The sealed steel hull of an unmanned cargo vehicle has four slanting corners. This part closes one of them.
- It starts at the end wall's inner edge, stands at 12 degrees to that wall, and runs 222 mm to cover the end of the 5 mm side wall.
- It stands on the hull's floor. A flat lid rests on its top edge, 273 mm above.
- Inside, a cooling plate is held from outside by two M8 bolts with 14 mm sealing washers. They sit 127 mm apart about the part's middle, 46 mm above the floor.
- Outside, an upright towing lug, at least 113 mm long, is welded on 31 mm from the end-wall edge. It pulls outward with 6 kN. At the rear, a latch 167 mm from that edge also pulls up with 9 kN, along a line 52 mm out from the plate's outer face.
- Mud, and water 400 mm deep.
- All four corners are alike in size; 2,400 a year.

The lug's pull sets a lower limit on the thickness. It acts 31 mm from the seam, so the moment there is at most 6 kN x 31 mm = 186 N m. Spread over about 175 mm of plate, that gives 255 MPa in 5 mm and 400 MPa in 4 mm. S355 in 5 mm holds; 4 mm would yield. The latch's pull on the rear pair is still to be tested. It puts 9 kN x 52 mm = 468 N m on the plate, two and a half times the lug's moment, so it may ask for more than 5 mm there.

The part is a flat rectangle, 222 x 273 mm, cut by laser. The slant comes from how it stands in the weldment, so it needs no bend. Its two bolt holes are 9 mm, which leaves the 14 mm sealing washers a land all round. They lie evenly about the middle, so the same plate turns over to fit left or right, front or rear, and one cutting program serves all four corners.

The model, in CadQuery:

```python
"""Hull facet, drawn lying flat about its middle, outer face on z = 0.

Y is up in the hull, and the floor is at Y = -136.5. HULL_Z, HULL_TOP and END_BOLT_Z are heights above the ground.
"""

import cadquery as cq

SIDES = (1, -1)  # right, left
CLEAR = {3: 3.4, 4: 4.5, 5: 5.5, 6: 6.6, 8: 9, 10: 11, 12: 13.5, 16: 17.5}  # clearance holes
HULL_T = 5
HULL_Z, HULL_TOP, FLOOR_T = 230, 507, 4
FLOOR_Z = HULL_Z + FLOOR_T
WALL_H = HULL_TOP - FLOOR_Z
FACET_W = 222
END_BOLT_Z = 280
FACET_BOLT_X = 63.5
WALL_MID = FLOOR_Z + WALL_H / 2
width = FACET_W
length = WALL_H
thickness = HULL_T

result = (
    cq.Workplane("XY")
    .rect(width, length)
    .pushPoints([(side * FACET_BOLT_X, END_BOLT_Z - WALL_MID) for side in SIDES])
    .circle(CLEAR[8] / 2)
    .extrude(thickness)
)
```
